On the drive side of a robot track, one base locates both a guide rail and a gear rack, from mid-track to 1,960 mm. It is welded to a tube whose flat top spans 145 to 215 mm from the centre line.
- Rail: 28 mm wide, centred at 195, ending at 1,892 mm; M8 every 80 mm from 40, reaching 11 mm below its base. Blocks pass 6 mm above that base.
- Rack: same level, back at 270 mm. At 279 mm it has M8 screws every 125 mm, eight about each of 490 and 1,470 mm, and 8 mm dowels 465 mm either side of those points, in holes reamed through rack and base together once the rack is set and screwed down.
- Pinion: tips reach in to 293 mm, 1 mm below the rack's base.
- Buffer beyond the rail: centred at 185 mm, 32 above the rail's base, swelling to 88 mm across.
- At mid-track: a mirrored length for the track's other half, butt-welded to this one before milling.

The teeth push back with 2.8 kN and up or down with 2.5 kN. 120 a year.

Rail and rack must stay parallel, so one piece carries both and both faces are milled in one clamping. It starts as 20 mm S235 plate, laser-cut, welded on and stress-relieved.

Milling leaves a land from 209 to 270 mm, 4 mm proud of two seats 12 mm thick. The rail bears on one side of it and the rack on the other, so the land takes the 2.8 kN push. Blocks clear it by 2 mm.

The plate is 120 mm wide and ends at 290 mm, 3 mm short of the pinion's tips. It overhangs the tube's flat by 75 mm. With 2.5 kN at the teeth, 81 mm out, and 200 mm of length sharing it, the 16 mm land sees about 24 MPa; the push adds a few more.

Past the rail's end the plate is cut back to 232 mm, because the swollen buffer reaches 229 mm and dips below the rail's base. The rack's holes are deburred underneath, where they come out in the open.

The model, in build123d:

```python
"""Front rack seat. X runs from mid-track and Y from the centre line, with the drive side at -Y; z = 0 is the tube's top, 12 below the rail's base."""

from build123d import *

EDGE_BREAK = 0.3  # x 45 degrees, on the cut edges that a hand meets
TRACK_L = 4000
RAIL_Y = 195
RAIL_W = 28
RAIL_L = 3784
RAIL_PITCH = 80
RAIL_HOLES = 48
RAIL_XS = [(k - (RAIL_HOLES - 1) / 2) * RAIL_PITCH for k in range(RAIL_HOLES)]
SEAT_STOCK = 20
SEAT_SHOULDER = 16
SEAT_T = 12
SEAT_INNER = 170
RACK_SEAT_W = 120
RAIL_SEAT_L = RAIL_L / 2  # each seat is two lengths, butt-welded into one strip before it is milled
SEAT_NOTCH_Y, SEAT_NOTCH_R, SEAT_CORNER_R = 232, 10, 2  # beyond the rail's end the rack seat leaves room for the buffer
RACK_BACK = 270
RACK_COUNT = 4
RACK_SPAN = 980
RACK_SEAT_L = RACK_COUNT * RACK_SPAN / 2
RACK_XS = [(k - (RACK_COUNT - 1) / 2) * RACK_SPAN for k in range(RACK_COUNT)]
RACK_HOLE_PITCH = 125
RACK_HOLES = 8
RACK_HOLE_IN = 9
RACK_HOLE_XS = [(k - (RACK_HOLES - 1) / 2) * RACK_HOLE_PITCH for k in range(RACK_HOLES)]
DOWEL_D = 8  # as reamed, with the rack in place
RACK_DOWEL_X = 465
RACK_HOLE_Y = -RACK_BACK - RACK_HOLE_IN
SIDES = (-1, 1)
SEAT_RAIL_XS = [x for x in RAIL_XS if x > 0]
SEAT_RACK_XS = [x + dx for x in RACK_XS if x > 0 for dx in RACK_HOLE_XS]
SEAT_DOWEL_XS = [x + s * RACK_DOWEL_X for x in RACK_XS if x > 0 for s in SIDES]


def rounded(corners, plane=Plane.XY):
    """A polygon from (x, y) or (x, y, radius)."""
    with BuildSketch(plane) as sketch:
        with BuildLine():
            Polyline([c[:2] for c in corners], close=True)
        make_face()
        for x, y, *radius in corners:
            if radius:
                fillet(sketch.vertices().sort_by_distance((x, y, 0))[0], radius[0])
    return sketch.sketch


def facing(point, way):
    """A place whose Z points that way."""
    return Location(Plane(point, z_dir=way))


def rack_seat_outline(end):
    outer = SEAT_INNER + RACK_SEAT_W
    corners = [(0, SEAT_INNER), (RAIL_SEAT_L, SEAT_INNER, SEAT_CORNER_R), (RAIL_SEAT_L, SEAT_NOTCH_Y, SEAT_NOTCH_R),
               (RACK_SEAT_L, SEAT_NOTCH_Y, SEAT_CORNER_R), (RACK_SEAT_L, outer, SEAT_CORNER_R), (0, outer)]
    return [(end * x, -y, *radius) for x, y, *radius in corners]


end = 1

with BuildPart() as seat:
    extrude(rounded(rack_seat_outline(end)), SEAT_SHOULDER, dir=(0, 0, 1))
    for y, side in ((-RAIL_Y - RAIL_W / 2, Align.MIN), (-RACK_BACK, Align.MAX)):
        with Locations((0, y, SEAT_T)):
            Box(TRACK_L, RACK_SEAT_W, SEAT_STOCK, align=(Align.CENTER, side, Align.MIN), mode=Mode.SUBTRACT)
    rims = [edge for face in seat.faces().filter_by(Plane.XY) for edge in face.edges() if abs(edge.center().X) > 1]  # all but the butt weld's
    roots = [edge for edge in rims if abs(edge.center().Z - SEAT_T) < 0.01 and round(-edge.center().Y) in (RAIL_Y + RAIL_W / 2, RACK_BACK)]
    chamfer([edge for edge in rims if edge not in roots], EDGE_BREAK)
    with Locations([(end * x, -RAIL_Y) for x in SEAT_RAIL_XS]):
        Hole(8 / 2, SEAT_STOCK)
    for d, xs in ((8, SEAT_RACK_XS), (DOWEL_D, SEAT_DOWEL_XS)):  # the rack's holes come out under the overhang, and are deburred there
        with Locations([facing((end * x, RACK_HOLE_Y, 0), (0, 0, -1)) for x in xs]):
            CounterSinkHole(d / 2, d / 2 + EDGE_BREAK, SEAT_STOCK, counter_sink_angle=90)

result = seat.part
```
